This upright beam of a gantry robot moves 1.5 m up and down and carries a gripper below it. Heights are from its lower end. Guide rails and a rack, on a seat welded to its rear, reach from 20 to 2,531 mm. At the lowest position the guide blocks hold it 1,600 and 2,200 mm up, while 140 kg, 304 mm below its end, pushes sideways with 250 N. It should then bend less than 0.5 mm. A gear motor, 100 mm across, stands inside up to 240 mm. Its socket reaches 66 mm from the axis toward the right and opens upward at 230 mm; the plug must be reachable. An energy chain ends on the right face at 1,670 mm, 35 mm forward of the axis, with two M6 screws 40 mm apart. Its 8, 10 and 11 mm lines go inside, and two come out at the front near the bottom. 24 a year.

A closed tube suits both the bending and the motor inside. I use S355 hollow section, 160 × 160 × 6 mm, sawn to 2,550 mm, just past the rack's end. The inside is 148 mm wide, so the motor's socket clears the wall by 8 mm.

The load is 1,904 mm below the lower guide blocks and 2,504 mm below the upper ones. The tube bends 250 × 1,904² × 2,504 / (3 × 210,000 × 1.4×10⁷) = 0.26 mm, without counting the seat's help or the holes. It weighs 72 kg.

On the right face, a 90 mm hand hole at 260 mm lies just above the motor's socket, with four M5 threads round it for a cover. The chain's two M6 threads are at 1,670 mm, and the 6 mm wall holds them without nuts. A 44 mm hole 120 mm higher lets the lines in. Another, in the front face at 360 mm, lets the gripper's two out above the motor.

CAD program (CadQuery, mm):

```python
"""Mast."""

import cadquery as cq

SEAT_STOCK = 0.5  # the weldments are too long for the mill, so their seats are ground


def grid(across, along, x=0, y=0):
    """The four corners of a rectangular hole pattern."""
    return [(x + i * across / 2, y + j * along / 2) for i in (-1, 1) for j in (-1, 1)]


STRIP = (32, 15 - SEAT_STOCK)
SIZE_35, SIZE_30 = (34, 29, 25, 55, 7.5, 70, 112, 80, 50), (28, 26, 20.5, 45, 6, 60, 97, 70, 40)
PLATE_T = 20
PLATE_BACK = SEAT_STOCK - STRIP[1] - SIZE_35[3]
PLATE_FRONT = PLATE_BACK - PLATE_T
MAST, MAST_BOTTOM, MAST_TOP = (160, 160, 6), 1630, 4180
MAST_SEAT = (196, 12 - SEAT_STOCK)
MAST_SEAT_Y = PLATE_FRONT + SEAT_STOCK - SIZE_30[3]
MAST_Y = MAST_SEAT_Y - MAST_SEAT[1] - MAST[1] / 2
MAST_PORT, MAST_INLET_Z, MAST_OUTLET_Z = 44, 3420, 1990  # cable holes
MAST_HATCH = 90
MAST_HATCH_Z = 1890
HATCH_SCREWS = grid(110, 130)
CHAIN_SCREWS = (-20, 20)
Z_CHAIN_Y = -260
Z_CHAIN_MOVING = 3300


def hollow(section, length):
    """A cold-formed hollow section, EN 10219."""
    width, height, wall = section
    outer = cq.Workplane("XY").rect(width, height).extrude(length).edges("|Z").fillet(2 * wall)
    inner = (
        cq.Workplane("XY")
        .rect(width - 2 * wall, height - 2 * wall)
        .extrude(length)
        .edges("|Z")
        .fillet(wall)
    )
    return outer.cut(inner)


def drill(body, face, spots, d, depth):
    """Holes down from a face; threads are drawn at their major diameter."""
    return body.copyWorkplane(face).pushPoints(spots).hole(d, depth)


MAST_INLET = cq.Workplane("YZ", origin=(MAST[0] / 2, Z_CHAIN_Y - MAST_Y, MAST_INLET_Z - MAST_BOTTOM))
MAST_OUTLET = cq.Workplane("XZ", origin=(0, -MAST[1] / 2, MAST_OUTLET_Z - MAST_BOTTOM))
HATCH_FACE = cq.Workplane("YZ", origin=(MAST[0] / 2, 0, MAST_HATCH_Z - MAST_BOTTOM))

part = hollow(MAST, MAST_TOP - MAST_BOTTOM)
for face in (MAST_INLET, MAST_OUTLET):
    part = drill(part, face, [(0, 0)], MAST_PORT, MAST[2])
part = drill(part, MAST_INLET, [(x, Z_CHAIN_MOVING - MAST_INLET_Z) for x in CHAIN_SCREWS], 6, MAST[2])
part = drill(part, HATCH_FACE, [(0, 0)], MAST_HATCH, MAST[2])
part = drill(part, HATCH_FACE, HATCH_SCREWS, 5, MAST[2])

result = part
```
